The bather grips and turns this face of a hot tub jet insert, and a lamp behind must glow through its middle. Sizes in mm, z rearward from the front.

- Over it goes a 0.5 thick metal skin, 127 across: crown radius 11, 30° cone, flat at z 10.2 in to radius 38.3. Its 4.5 wide tabs fold in at z 11.5 on the diagonals, to radius 60.2.
- The body behind starts at z 32.6, bore 57.6, with diagonal windows 12 wide at z 34.8–37, a 3.1 notch at 180° to z 39.7, and 11.6 wide springs at 90°/270° that bend in 1.2.
- The nozzle pivots at z 45.5; its 24 thick spout must stop at 18°. Spring fingers round it, 36.3 across at z 36, mustn't spread.
- A housing slot takes a 13 wide stop at 270°, radius 38–40.7, to z 38.7.

Pull 200 N, or 80 N at the rim. Chlorinated water, 40 °C. 100,000 yearly.

Light has to pass and the hand needs a stiff rim, so this is translucent ABS, injection moulded in a polished tool. A 3 mm dish backs the skin, with four notches for its tabs. A cup gives the spout room, and the opening in its floor is the cone that the spout sweeps at 18°, so its edge is the stop.

The fastening to the body decides the collar. Lugs catch its windows by 0.6 mm. ABS takes about 3% on assembly, and a tongue from the cup's floor would be far too short. I make the collar 15.4 mm tall and hang each tongue from its far rim: 1.5 × 1.54 × 0.6 / 8.7² = 1.8%. A pull then leans the lug further into its window. Four forked slides form lugs and slots.

A tapered key carries the torque, gaps in the collar leave the body's springs free, and a low ring stands round the fingers. A tab on the cup's back runs in the housing's slot.

The model, in FreeCAD:

```python
"""Escutcheon."""

import FreeCAD as App
import Part
from FreeCAD import Vector
from math import copysign, cos, radians, sin, sqrt, tan

PLAY, SNUG, EASE = 0.2, 0.05, 0.1  # between mouldings that pass, and that locate each other; draft over a short wall
SQUARE = (0, 90, 180, 270)
DIAGONAL = (45, 135, 225, 315)
FACE_R, CROWN, CONE, SHEET = 63.5, 11, 30, 0.5
CROWN_AT = (FACE_R - CROWN, CROWN)
TAB_W = 4.5
TAB_R = 60.2
TAB_BEND = 0.5
LEDGE_Z, LEDGE_BEND, MOUTH_R = 10.2, 1.5, 38.3  # a flat inner lip, pierced flush with the cup
DISH_WALL, RIM_Z, RIM_GAP, NOTCH_W = 3, 12.3, 0.25, TAB_W + 2 * PLAY
RIM_R = FACE_R - SHEET - RIM_GAP
GATE_AT, GATE_FLAT = 180, 0.6  # the gate's scar is sunk in a flat of the rim
CUP_R, CUP_WALL, CUP_CORNER, CUP_FROM, CUP_Z = 40.5, 2.5, 4, 16, 30
PAD_R, PAD_Z = 32, 32.6
RELEASE_AT, RELEASE_W, RELEASE_Z = 270, 13, 38
COLLAR_WALL, COLLAR_Z, COLLAR_EASE, LUG_W, LUG_CATCH = 1.8, 48, 0.15, 10.6, 0.6
TONGUE_Z, TONGUE_SLIT, SLIT_X = 44, 1.5, 15  # each lug ends a spring tongue, which is rooted in the collar's rim and points at the pad
GUARD_R, GUARD_WALL, GUARD_Z = 18.5, 1.5, 36.4
KEY_AT, KEY_W, KEY_Z, KEY_DRAFT = 180, 3, 39.5, 3  # sets the release tab's place on the body, and carries the torque of the bather's hand
BAND_WALL = 2.8
BAND_R = 31.6
BAND_Z = 34.8
BAND_BORE = BAND_R - BAND_WALL
LUG_Z = BAND_Z + PLAY / 2  # the lugs' square faces stand just behind the body's ears, the pieces of its rim in front of the windows
CENTRE_Z = 45.5
WINDOW_H = 2.2
LATCH_W = 11.6
LATCH_SLIT = 1.5
TILT = 18
SPOUT_R = 12


def polar(radius, angle, centre=(0, 0)):
    return centre[0] + radius * cos(radians(angle)), centre[1] + radius * sin(radians(angle))


def profile(*corners):
    """A closed sketch through the axis. (r, z, radius) is a rounded corner; a lone number is the radius of a clockwise arc to the next corner."""
    outline = []
    for i, corner in enumerate(corners):
        if not isinstance(corner, tuple):
            outline.append(corner)
            continue
        at = Vector(0, corner[0], corner[1])
        if len(corner) == 2:
            outline.append(at)
            continue
        before, after, radius = corners[i - 1], corners[(i + 1) % len(corners)], corner[2]
        back = (Vector(0, before[0], before[1]) - at).normalize()
        ahead = (Vector(0, after[0], after[1]) - at).normalize()
        reach = radius / tan(back.getAngle(ahead) / 2)
        outline += [at + back * reach, copysign(radius, back.cross(ahead).x), at + ahead * reach]

    edges, start, arc = [], outline[0], None
    for corner in (*outline[1:], outline[0]):
        if isinstance(corner, Vector):
            if arc:
                chord = corner - start
                left = Vector(0, -chord.z, chord.y).normalize()
                sagitta = abs(arc) - sqrt(arc ** 2 - (chord.Length / 2) ** 2)
                middle = (start + corner) * 0.5 + left * copysign(sagitta, arc)
                edges.append(Part.Arc(start, middle, corner).toShape())
            else:
                edges.append(Part.LineSegment(start, corner).toShape())
            start, arc = corner, None
        else:
            arc = corner
    return Part.Face(Part.Wire(edges))


def ring(*corners):
    return profile(*corners).revolve(Vector(0, 0, 0), Vector(0, 0, 1), 360)


def trapezoid(width, z, height, draft):
    """Corners of an upright trapezoid, of this width at its wider end, whose foot stands at z. With draft it narrows upward."""
    slope = height * tan(radians(draft))
    foot = width / 2 + min(slope, 0)
    top = foot - slope
    return [(-foot, z), (foot, z), (top, z + height), (-top, z + height)]


def pattern(whole, width, angles, draft=0, corner=0):
    """Lengths of a ring, of this width, at these angles about the axis. With draft they narrow toward the rear."""
    heights = [v.Z for v in whole.Vertexes]
    margin = 0 if corner else 0.5
    bottom, top = min(heights) - margin, max(heights) + margin
    outline = trapezoid(width, bottom, top - bottom, draft)
    if corner:
        outline[2:] = [(*c, corner) for c in outline[2:]]
    part = profile(*outline).extrude(Vector(FACE_R, 0, 0))
    length = part.common(whole).Solids[0]
    return Part.makeCompound([length.rotated(Vector(0, 0, 0), Vector(0, 0, 1), angle) for angle in angles])


def gate_flat(radius, z):
    """Cuts a flat in which a gate's scar lies sunk, with draft both ways from the parting at z."""
    part = profile((radius, z), (radius - 2 * EASE, z + 6), (radius + 2, z + 6), (radius + 2, z - 6), (radius - 2 * EASE, z - 6))
    part = part.translated(Vector(-12, 0, 0)).extrude(Vector(24, 0, 0))
    return part.rotated(Vector(0, 0, 0), Vector(0, 0, 1), GATE_AT - 90)


def dish(depth, end):
    """The line of the face, so deep under its polished skin: from the rim over the crown and down the cone to z = end."""
    radius = CROWN - depth
    r, z = polar(radius, CONE - 180, CROWN_AT)
    return [polar(radius, 0, CROWN_AT), radius, (r, z), (r - (end - z) * tan(radians(CONE)), end)]


def skin(depth):
    """The same line, on to the flat lip round the cup's mouth."""
    *line, corner = dish(depth, LEDGE_Z + depth)
    return [*line, (*corner, LEDGE_BEND + depth), (MOUTH_R, LEDGE_Z + depth)]


def backward(line):
    return [c if isinstance(c, tuple) else -c for c in reversed(line)]


def opening(z):
    """The cone that the fully tilted spout sweeps; it is the spout's stop."""
    return (CENTRE_Z - z) * tan(radians(TILT)) + SPOUT_R / cos(radians(TILT)), z


bore, collar, inside = CUP_R - CUP_WALL, BAND_BORE - SNUG, FACE_R - SHEET
floor, pad = CUP_Z - 1.8, PAD_Z - CUP_WALL
face = ring(
    (RIM_R, RIM_Z), (RIM_R, CROWN - RIM_GAP), RIM_R - CROWN_AT[0], (CROWN_AT[0], SHEET), *skin(SHEET)[1:],  # seat of the cover
    (bore, floor, CUP_CORNER - CUP_WALL), (PAD_R, pad), (*opening(pad), 0.6), opening(PAD_Z),  # inside of the cup
    (collar - COLLAR_WALL, PAD_Z, 0.6), (collar - COLLAR_WALL + COLLAR_EASE, COLLAR_Z), (collar - 2 * COLLAR_EASE, COLLAR_Z, 0.6), (collar, PAD_Z),  # collar
    (PAD_R, PAD_Z), (CUP_R, CUP_Z, CUP_CORNER), (CUP_R + 2 * EASE, CUP_FROM),  # outside of the cup
    *backward(dish(SHEET + DISH_WALL, CUP_FROM)), (inside - DISH_WALL + EASE, RIM_Z))  # back of the dish
face = face.cut(gate_flat(RIM_R - GATE_FLAT, CROWN))

# Notches for the cover's tabs
notch = ring((inside, CROWN), (inside, RIM_Z + 1), (TAB_R - 2, RIM_Z + 1), (TAB_R - 2, CROWN + TAB_BEND),
             (inside - TAB_BEND, CROWN + TAB_BEND), TAB_BEND)
face = face.cut(pattern(notch, NOTCH_W, DIAGONAL))

# Barbed lugs for the body's windows; their bevelled edge lets them swing in behind the ears
crest = BAND_BORE + LUG_CATCH
lug = ring((collar - 1, LUG_Z), (crest - PLAY, LUG_Z), (crest, LUG_Z + EASE), (crest, LUG_Z + 0.4),
           (collar - PLAY, BAND_Z + WINDOW_H + EASE), (collar - 1, BAND_Z + WINDOW_H + EASE))
face = face.fuse(pattern(lug, LUG_W, DIAGONAL))

# Slots along the slides' pull free the tongues: each bends inward under its ear, and a pull on the face leans it into the window
near, far, root = SLIT_X - TONGUE_SLIT / 2, SLIT_X + TONGUE_SLIT / 2, BAND_R / sqrt(2)
slot = profile((near, PAD_Z), (root, PAD_Z), (root, LUG_Z), (far, LUG_Z), (far, TONGUE_Z, 0.7), (near, TONGUE_Z, 0.7))
slot = slot.translated(Vector(GUARD_R, 0, 0)).extrude(Vector(BAND_R - GUARD_R, 0, 0))
slots = Part.makeCompound([slot, slot.mirror(Vector(0, 0, 0), Vector(0, 1, 0))])
for angle in SQUARE:
    face = face.cut(slots.rotated(Vector(0, 0, 0), Vector(0, 0, 1), angle))

# Release tab, which runs in a slot of the housing
release = ring((bore + EASE, floor), (CUP_R, CUP_Z - CUP_CORNER), (CUP_R - 2 * EASE, RELEASE_Z), (bore + 3 * EASE, RELEASE_Z))
face = face.fuse(pattern(release, RELEASE_W, [RELEASE_AT], draft=1, corner=2.5))

# Key, and gaps in the collar that let the latches bend inward
key = ring((collar - 1, PAD_Z), (BAND_R, PAD_Z), (BAND_R - 2 * EASE, KEY_Z), (collar - 1, KEY_Z))
face = face.fuse(pattern(key, KEY_W, [KEY_AT], draft=KEY_DRAFT, corner=0.8))
gaps = profile(*trapezoid(LATCH_W + 2 * LATCH_SLIT, PAD_Z, COLLAR_Z - PAD_Z + 1, -3))
gaps = gaps.translated(Vector(-BAND_R, 0, 0)).extrude(Vector(2 * BAND_R, 0, 0))
face = face.cut(gaps.rotated(Vector(0, 0, 0), Vector(0, 0, 1), 90))

# Guard ring, which stops the spring fingers round the nozzle from opening too far when the spout is pulled
face = face.fuse(ring((GUARD_R - EASE, PAD_Z), (GUARD_R + GUARD_WALL - EASE, PAD_Z), (GUARD_R + GUARD_WALL - 2 * EASE, GUARD_Z, 0.3), (GUARD_R, GUARD_Z, 0.8)))

result = face.removeSplitter()
Part.show(result)
```
